In each connecting face of a magnetic toy block, this part returns up to 1 A of ground current and gives the neighbour's magnets something to hold; 150,000 a year are needed. Taking the circuit board's outer face as z=0, it lies between that 30 mm board and the backs of four 3.5 mm magnets at z=0.6 mm, which sit at radius 12.5 mm, 22.5° off the face's axes, while the neighbour's four magnets land midway between them with up to 25 N each. The board has 1.3 mm plated holes at the magnets' centres, 1.6 mm pegs pass through at radius 12.6 mm, 17° either side of each magnet, and a live spring contact occupies everything inside radius 9.8 mm.

It has to attract magnets, conduct and take solder, so it is mild steel DC01, nickel-plated. At 150,000 a year a progressive die suits a flat part: it pierces, forms and blanks in one pass from 0.6 mm strip, the height between board and magnets.

The inside is 20.8 mm across, which leaves 0.6 mm to the live contact. The outside, 29.8 mm, stays within the board. The band between is 4.5 mm wide, so each 3.5 mm magnet lies wholly within it.

Eight 2 mm holes pass the pegs with room to spare, because the pegs do not locate the ring. Four half-sheared studs do that: 1.2 mm across and 0.35 mm high, they stand in the board's plated holes and keep the ring centred and clocked while the solder melts. Their hollows face the magnets, which bear on the steel round them.

CAD program (build123d, mm):

```python
"""Ground ring."""

import math
from build123d import *

LOBE_TURN = 22.5
MAGNET_R = 12.5
RING_ID, RING_OD, RING_T, RING_HOLE_D = 20.8, 29.8, 0.6, 2
STUD_D = 1.2
STUD_H = 0.35
PEG_R = 12.6
PEG_OFF = 17
HIGH = (Align.CENTER, Align.CENTER, Align.MAX)


def polar(radius, degrees):
    return radius * math.cos(math.radians(degrees)), radius * math.sin(math.radians(degrees))


RING_PEGS = [polar(PEG_R, LOBE_TURN + 90 * k + off) for k in range(4) for off in (-PEG_OFF, PEG_OFF)]
MAGNETS = [polar(MAGNET_R, LOBE_TURN + 90 * k) for k in range(4)]

with BuildPart() as ring:
    with BuildSketch():
        Circle(RING_OD / 2)
        Circle(RING_ID / 2, mode=Mode.SUBTRACT)
        with Locations(*RING_PEGS):
            Circle(RING_HOLE_D / 2, mode=Mode.SUBTRACT)
    extrude(amount=RING_T)
    with Locations(*MAGNETS):
        Cylinder(STUD_D / 2, STUD_H, align=HIGH)
        with Locations((0, 0, RING_T)):
            Cylinder(STUD_D / 2, STUD_H, align=HIGH, mode=Mode.SUBTRACT)

result = ring.part
```
